An action camera of 30 g sits on top of a drone's camera plate, and its pilot sets the tilt by hand. This part is the fixed half of that pivot.

- Datum: plate's upper face, x toward the tail from the drone's centre.
- Two M2 screws come down through the part at (-31.7, ±12.3) into nuts below the plate.
- The camera's holder has two cheeks that straddle a tongue of 4 mm, with a cross hole of 3 mm. The tongue stands on the drone's centre line.
- Tilt: 0 to 35 degrees up, held by friction.
- The pivot carries 1.2 N in hard flight.
- Another camera rises just ahead of the plate, with its back at x = -35.3 over the middle 19 mm. Keep clear of it.
- 5,000 a year.

A foot with one upright ear is the simplest part that fits between the cheeks. Glass-filled nylon is stiff enough to be clamped by the pivot screw, and injection moulding forms foot, ear and holes together. A side pin makes the cross hole.

The foot is 2 mm thick and spreads to both screws. Its front is cut back to x = -32 in the middle, up to 3.3 mm clear of the other camera.

The ear is 4 mm thick at its base and narrows by 1 degree a side, for the mould. It is 8.2 mm long at the foot and tapers to a 3.2 mm radius round the 3 mm hole, which leaves a 1.7 mm wall. The hole lies 8.8 mm above the plate. Even if the camera's centre stands 20 mm above the hole, 1.2 N from the side bends the base by 1.2 x 26.8 = 32 N mm, under 2 MPa, so the size follows from the hole and not from the load.

CAD program (build123d, mm):

```python
"""Camera lug."""

from build123d import *

M2_CLEAR = 2.2
LUG_SCREW_X, LUG_SCREW_Y = -31.7, 12.3
LUG_SCREWS = [(LUG_SCREW_X, s * LUG_SCREW_Y) for s in (-1, 1)]
BAY_FRONT = -35.4
CAMERA_BAY = [(-32, 7.8, 2), (BAY_FRONT, 10.4, 2)]
DRAFT = 1
LUG_X, LUG_BASE_T, LUG_T, LUG_FOOT, LUG_R, LUG_HOLE_Z, LUG_HOLE = -27.7, 2, 4, 8.2, 3.2, 8.8, 3
LUG_EDGE_R = 0.4
LUG_HALF = CAMERA_BAY + [(BAY_FRONT, 15.8, 3), (-29.2, 15.8, 3), (-23, 6.5, 8)]


def outline(corners):
    """A face in the XY plane from its corners (x, y, radius)."""
    with BuildSketch() as sketch:
        with BuildLine():
            FilletPolyline([c[:2] for c in corners], radius=[c[2] for c in corners], close=True)
        make_face()
    return sketch.sketch


def flipped(corners):
    return [(x, -y, r) for x, y, r in reversed(corners)]


def symmetric(half):
    return outline(half + flipped(half))


top = LUG_HOLE_Z + LUG_R
with BuildPart() as lug:
    with BuildSketch(Plane.XZ):
        with BuildLine():
            Line((LUG_X - LUG_FOOT / 2, LUG_BASE_T), (LUG_X + LUG_FOOT / 2, LUG_BASE_T))
            CenterArc((LUG_X, LUG_HOLE_Z), LUG_R, 0, 360)
        make_hull()
    extrude(amount=LUG_T / 2, both=True)
    draft(lug.faces().filter_by(Plane.XZ), Plane.XY.offset(LUG_BASE_T), DRAFT)
    fillet([e for e in lug.edges() if e.center().Z > LUG_BASE_T + 1 and abs(e.center().Y) > 1], LUG_EDGE_R)
    extrude(symmetric(LUG_HALF), LUG_BASE_T, dir=(0, 0, 1))
    with Locations(LUG_SCREWS):
        Hole(M2_CLEAR / 2, top)
    with Locations(Location((LUG_X, 0, LUG_HOLE_Z), (90, 0, 0))):
        Hole(LUG_HOLE / 2, LUG_T)

result = lug.part
```
